We need the link between the first two drives of a humanoid robot's left shoulder. Take the centre of the first drive's output face as datum; its axis points out to the left. That output has a 16 mm pilot 2 mm high, six M4 threads and a 3 mm pin on a 35 mm circle, and a cable comes out of its middle.

The second drive is 66 mm in diameter, with its axis pointing forward, 47 mm outward and 26 mm below the datum. Its flat rear face lies 22 mm behind the datum, with a spigot 57.16 mm across and 1 mm long. Six M3 screws on a 61 mm circle come through it from the front and stand 4.5 mm out of that face. Its plugs are reached from behind through an opening of at least 53 mm. The first drive's cable enters it through an 8 mm notch in the rim of its rear face, midway between two of the M3 screws; seen from the second drive's axis, the notch lies toward the first drive and 44° above the horizontal.

Either drive can give 60 N m at peak. A cover leaves room up to 30 mm behind the datum. Indoor use; 4,000 a year.

Two seats stand at a right angle, so the bracket is an L: a round plate behind the second drive and an upright tab on the first drive's output. The second drive's torque twists the tab at its foot, which is 48 mm wide and about 4.8 mm thick: 3 × 60,000 / (48 × 4.8²) = 163 MPa of shear. Die-cast aluminium would yield, and a thicker tab would eat the gap to the drive. I use tempered 42CrMo4, investment-cast, and mill only the seats.

The gap matters because the heads of the M4 screws stand in it. From tab to drive there are 47 − 4.5 − 33 = 9.5 mm; the 4 mm heads leave 5.5. Two 3 mm ribs brace the tab's edges, and the nearer one ends 1.7 mm short of the drive.

The plate is 4.5 mm thick under the drive, just as far as the M3 screws stand out, and ends 26.5 mm behind the datum. Its 53 mm opening lets a hand tool reach the plugs. The pilot's hole goes right through the tab for the cable, and a 12 mm pocket in the plate, 3 mm deep, leads it into the second drive's notch.

The part in CadQuery (millimetres):

```python
"""Left shoulder bracket. The origin is on the second drive's axis, at the back of the plate; X points outward, Y up and Z forward.
The brief's datum, the centre of the first drive's output face, lies at (-47, 26, 26.5)."""

import math
import cadquery as cq

SHOULDER_OUT, SHOULDER_DROP = 47, 26  # from the first drive's output face to the second drive's axis, outward and down
BARREL = 32  # from a limb's middle to the output face of a module that lies across it


def slant(degrees):
    return math.tan(math.radians(degrees))


def polar(r, degrees, about=(0, 0)):
    return about[0] + r * math.cos(math.radians(degrees)), about[1] + r * math.sin(math.radians(degrees))


def hull(plane, *circles):
    """The outline round circles (x, y, r) that are given counterclockwise."""
    pairs = list(zip(circles, circles[1:] + circles[:1]))
    out = [math.degrees(math.atan2(b[1] - a[1], b[0] - a[0]) - math.acos((a[2] - b[2]) / math.dist(a[:2], b[:2]))) for a, b in pairs]
    outline = plane.moveTo(*polar(circles[0][2], out[0], circles[0][:2]))
    for (a, b), here, ahead in zip(pairs, out, out[1:] + out[:1]):
        arc = [polar(b[2], here + (ahead - here) % 360 * k / 2, b[:2]) for k in range(3)]
        outline = outline.lineTo(*arc[0]).threePointArc(arc[1], arc[2])
    return outline.close()


# The large drive module
D, BORE, BOLTS, SCREW, CIRCLE = 66, 56, 6, 4, 35
LENGTH = 54
PILOT_D = 16
DOWEL_D = 3
BASE = 4.5
SPIGOT = (1.2, 1)
SERVICE_BORE = BORE - 3  # the opening in a frame behind a module, through which its plugs are reached

TAB, STOCK, DIE_DRAFT, CABLE_WAY = 4.5, 0.5, 0.6, 12
BASE_STOCK = 0.8
PLATE = BASE + BASE_STOCK
MOTOR_HEIGHT = LENGTH + BASE  # of the output face above the back of its seat
CROSS_HEIGHT = MOTOR_HEIGHT - BARREL
TAB_RADIUS = CIRCLE / 2 + SCREW + 2
GUSSET = 3
NOTCH = 136


def wedge(plane, origin, root):
    """A long wall that is root thick at the parting plane and thins away from it; plane is that of its section."""
    height = 60
    tip = root / 2 - height * slant(DIE_DRAFT)
    return (
        cq.Workplane(plane, origin=origin)
        .polyline([(-root / 2, 0), (root / 2, 0), (tip, height), (-tip, height)])
        .close()
        .extrude(60, both=True)
    )


def rib(start, length, high, low, root):
    """A wall along X from start that falls from high to low."""
    origin = (*start, 0)
    return (
        cq.Workplane("XZ", origin=origin)
        .polyline([(0, 0), (0.02 * high, high), (length - 0.02 * low, low), (length, 0)])
        .close()
        .extrude(root, both=True)
        .intersect(wedge("YZ", origin, root))
    )


middle = (TAB - STOCK) / 2 - SHOULDER_OUT
ends = [(middle, SHOULDER_DROP + s * (TAB_RADIUS - 1)) for s in (1, -1)]

# The plate on the parting plane, with draft
draw = PLATE * slant(2)
plate_r = D / 2 + 0.6
plate = cq.Workplane(obj=cq.Solid.makeCone(plate_r, plate_r - draw, PLATE))

circles = [*((x + 1.5, y, 3) for x, y in ends), (0, 0, 31)]
foot = hull(cq.Workplane("XY"), *circles).val()
top = hull(cq.Workplane("XY", origin=(0, 0, PLATE)), *((x, y, r - draw) for x, y, r in circles)).val()
web = cq.Workplane(obj=cq.Solid.makeLoft([foot, top], True))

# The round-topped tab that stands on the parting plane
root = TAB + STOCK + 2 * CROSS_HEIGHT * slant(DIE_DRAFT)
half = TAB_RADIUS + 0.02 * CROSS_HEIGHT
tab_origin = (middle, SHOULDER_DROP, 0)
tab = (
    hull(
        cq.Workplane("YZ", origin=tab_origin),
        (-half + 1, -0.5, 1),
        (half - 1, -0.5, 1),
        (0, CROSS_HEIGHT, TAB_RADIUS),
    )
    .extrude(root, both=True)
    .intersect(wedge("XZ", tab_origin, root))
)

bracket = plate.union(web).union(tab)
for start, end_x in zip(ends, (-38, -34.5)):
    bracket = bracket.union(rib(start, end_x - start[0], CROSS_HEIGHT, CROSS_HEIGHT - 8, GUSSET))

# The first drive's output seat: origin on the finished face, Z toward the module
output = cq.Plane(
    origin=(-SHOULDER_OUT, SHOULDER_DROP, CROSS_HEIGHT),
    xDir=(0, *polar(1, 15)),
    normal=(-1, 0, 0),
)
output_spots = [polar(CIRCLE / 2, 30 + 60 * k) for k in range(6)]
bracket = (
    bracket
    .cut(cq.Workplane(output).circle((D + 3) / 2).extrude(16))
    .cut(cq.Workplane(output).circle(PILOT_D / 2).extrude(-(TAB + 2)))
    .cut(cq.Workplane(output).pushPoints(output_spots).circle(4.5 / 2).extrude(-6.5))
    .cut(cq.Workplane(output).pushPoints([polar(CIRCLE / 2, -120)]).circle((DOWEL_D + 0.1) / 2).extrude(-6.5))
)

# The second drive's motor seat
motor = cq.Plane(origin=(0, 0, BASE), xDir=(*polar(1, NOTCH), 0), normal=(0, 0, 1))
bolt_spots = [polar((D + BORE) / 4, (k + 0.5) * 360 / BOLTS) for k in range(BOLTS)]
bracket = (
    bracket
    .cut(cq.Workplane(motor).circle((D + 2) / 2).extrude(16))
    .cut(cq.Workplane(motor).circle(SERVICE_BORE / 2).extrude(-(BASE + 1)))
    .cut(cq.Workplane(motor).circle((BORE + SPIGOT[0]) / 2).extrude(-(SPIGOT[1] + 0.2)))
    .cut(cq.Workplane(motor).workplane(offset=-3).moveTo(BORE / 2 + 3, 0).circle(CABLE_WAY / 2).extrude(5))
    .cut(cq.Workplane(motor).pushPoints(bolt_spots).circle(3 / 2).extrude(-6.5))
)

result = bracket
```
